This is the fixed internal gear of a 100:1 strain wave reducer, 3,000 a year, and heights here count from the reducer's back face. Inside it runs a greased flexspline with 200 double arc teeth (28.16 mm pitch circle, 28.34 mm tips, 12 degree flanks, 0.24 mm gaps), which enters from behind, meshes from 9.7 to 13.3 mm, is lifted 0.14 mm by balls at 11.3 mm and cones outward by about 1 degree toward the front. The gear sits at 9.5 mm on a ring with a 30 mm bore, an O-ring at the bore's edge and sixteen M2 threads on a 34 mm circle, inside a turning 40 mm bore that ends at 11.5 mm; a flat plate at 13.5 mm has a 38 mm register, eight M2 bolts and four 2 mm dowels on the same circle, four M2 pan heads (3.5 x 1.4 mm) must lie below it, and the torque peaks at 23 N m with under 20 arc seconds of backlash.

For 100:1 against 200 teeth, the gear needs 202. Its pitch circle is 28.16 + 2 x 0.14 = 28.44 mm, and its gaps leave 1 micron of play, about 15 arc seconds. The limit of 20 arc seconds is only 1.4 microns, and broached and shaved teeth scatter by more than that, so each gear is matched in a set with its flexspline and cam.

Up to the balls at 11.3 mm the teeth run straight. Ahead of them they open out at 1 degree, as the flexspline cones. A cone from 28.6 mm at the back leads in the flexspline, whose 28.34 mm tips would otherwise land on the 28.26 mm edge.

Tempered 42CrMo4 tube is turned, milled, drilled, broached and shaved to the taper; the front face is ground. A 29.98 mm spigot centres the gear and closes the O-ring's recess.

Dowel holes are 2 mm and bolt holes 2.2 mm. At 23 N m each dowel takes 23,000 / 17 / 4 = 340 N. Between bolt holes and tooth roots 1.4 mm of steel remains, and 0.6 mm at the head pockets. Four pockets 1.5 mm deep sink the screw heads by 0.1 mm.

CAD program (build123d, mm):

```python
"""Circular spline."""

import math
from build123d import *

M2_CLEAR = 2.2
DOWEL_D = 2.0  # H7, for ISO 2338 pins
LEAD_IN = 0.3
HOLE_EDGE = 0.1
PILOT_PLAY = 0.02  # on the diameter, off each spigot
BRIM_T = 1.5
HOUSING_T = 10.0
SPLINE_PROUD = 2.0
SPLINE_T = 4.0
HOUSING_TOP = BRIM_T + HOUSING_T
TOP = HOUSING_TOP + SPLINE_PROUD
SPLINE_SEAT = TOP - SPLINE_T
MODULE = 0.14
FLEX_TEETH = 200
SPLINE_TEETH = FLEX_TEETH + 2
WAVE = MODULE  # over the balls, the cam lifts the flexspline so far on its long axis, and lets it fall as far on the short one
FLEX_PITCH_D = 28.16
SPLINE_PITCH_D = FLEX_PITCH_D + 2 * WAVE
PRESSURE_ANGLE, FLANK_H = 12, 0.05  # the straight flank between pitch circle and root
ADDENDUM = 0.09
SPLINE_ARC_R = 0.2
FLEX_GAP, BACKLASH = 0.24, 0.001  # on the pitch circle
SPLINE_GAP = math.pi * FLEX_PITCH_D / FLEX_TEETH - FLEX_GAP + BACKLASH
SPLINE_TIP_D = SPLINE_PITCH_D - 2 * ADDENDUM
GAP_OVERRUN = 0.02  # the cutter's form reaches so far past the tips
TOOTH_TAPER = 1.0  # degrees: ahead of the balls the spline's teeth open out with the coning flexspline
INNER_BORE = 30.0
SPLINE_D = 38.0
SPLINE_BOLT_CIRCLE = 34.0
SPLINE_SCREWS = 4  # between two of them lie a bolt hole, a dowel hole and a bolt hole
SPLINE_HOLES = 4 * SPLINE_SCREWS
SPLINE_STEP = 360 / SPLINE_HOLES
SCREW_POCKET_W = 3.8
SCREW_POCKET_DEPTH = 1.5
SPIGOT_H = 1.5
SPLINE_MOUTH_D = 28.6  # a cone as long as the spigot leads the flexspline in
FLEX_SUNK = 0.2  # below the spline's face, clear of the host's plate
FLEX_TOP = TOP - FLEX_SUNK
BEARING_W = 4.0
BEARING_Z = FLEX_TOP - BEARING_W
BALL_Z = BEARING_Z + BEARING_W / 2
TAPER_RISE = (TOP - BALL_Z) * math.tan(math.radians(TOOTH_TAPER))


def gap_line(width, arc_r, height):
    """The flanks and root of a tooth gap: x = 0 is the pitch circle, the root lies toward +X, and the arcs end at x = -height."""
    slope = math.radians(PRESSURE_ANGLE)
    tip_slope = math.asin(math.sin(slope) + height / arc_r)
    tip = (-height, width / 2 + arc_r * (math.cos(slope) - math.cos(tip_slope)))
    foot = (FLANK_H, width / 2 - FLANK_H * math.tan(slope))
    with BuildLine(mode=Mode.PRIVATE) as gap:
        for side in (1, -1):
            flank = Line((0, side * width / 2), (foot[0], side * foot[1]))
            TangentArc(flank @ 0, (tip[0], side * tip[1]), tangent=-(flank % 0))
        TangentArc(flank @ 1, foot, tangent=flank % 1)
    return gap.wire()


def gap_face(width, arc_r):
    line = gap_line(width, arc_r, ADDENDUM + GAP_OVERRUN)
    return Face(line.close())


def on_face(z, rear=False):
    """A face to drill from: the input side, or the back."""
    return Plane((0, 0, z), x_dir=(1, 0, 0), z_dir=(0, 0, -1 if rear else 1))


def at_radius(vertices, radius):
    """The corners of a section at that radius, from the back to the front."""
    return vertices.filter_by(lambda v: abs(v.X - radius) < 1e-6).sort_by(Axis.Y)


def head_pockets(z, circle, count, width, depth, start=0.0):
    """Pockets for screw heads, open to the rim, with broken edges."""
    with BuildPart(mode=Mode.PRIVATE) as pockets:
        for edge, amount, taper in ((0, depth, 0), (HOLE_EDGE, HOLE_EDGE, 45)):
            with BuildSketch(on_face(z)) as outline:
                with PolarLocations((circle + width) / 2, count, start):
                    SlotCenterToCenter(width, width + 2 * edge)
            extrude(outline.sketch, amount=-amount, taper=taper)
    return pockets.part


back_z, spigot_r, tip_r = SPLINE_SEAT - SPIGOT_H, (INNER_BORE - PILOT_PLAY) / 2, SPLINE_TIP_D / 2
with BuildPart() as spline:
    with BuildSketch(Plane.XZ) as section:
        Polygon(
            (SPLINE_MOUTH_D / 2, back_z), (spigot_r, back_z), (spigot_r, SPLINE_SEAT), (SPLINE_D / 2, SPLINE_SEAT), (SPLINE_D / 2, TOP),
            (tip_r + TAPER_RISE, TOP), (tip_r, BALL_Z), (tip_r, SPLINE_SEAT), align=None,
        )
        chamfer(at_radius(section.vertices(), SPLINE_D / 2), HOLE_EDGE)
        chamfer(at_radius(section.vertices(), spigot_r)[0], LEAD_IN)
    revolve(axis=Axis.Z)
    # Screw holes in their head pockets, and between them the host's bolt and dowel holes
    add(head_pockets(TOP, SPLINE_BOLT_CIRCLE, SPLINE_SCREWS, SCREW_POCKET_W, SCREW_POCKET_DEPTH), mode=Mode.SUBTRACT)
    with Locations(on_face(TOP)):
        for step, diameter in enumerate((M2_CLEAR, M2_CLEAR, DOWEL_D, M2_CLEAR)):
            with PolarLocations(SPLINE_BOLT_CIRCLE / 2, SPLINE_SCREWS, step * SPLINE_STEP):
                CounterSinkHole(diameter / 2, diameter / 2 + HOLE_EDGE, counter_sink_angle=90)
    # Inner teeth: each gap runs straight up to the balls, and slants outward from there
    gap = Pos(SPLINE_PITCH_D / 2, 0, BALL_Z) * gap_face(SPLINE_GAP, SPLINE_ARC_R)
    slant = Vector(TAPER_RISE, 0, TOP - BALL_Z)
    with BuildPart(mode=Mode.PRIVATE) as cutter:
        extrude(gap, amount=BALL_Z - back_z, dir=(0, 0, -1))
        extrude(gap, amount=slant.length, dir=slant.normalized())
    with PolarLocations(0, SPLINE_TEETH):
        add(cutter.part, mode=Mode.SUBTRACT)

result = spline.part
```
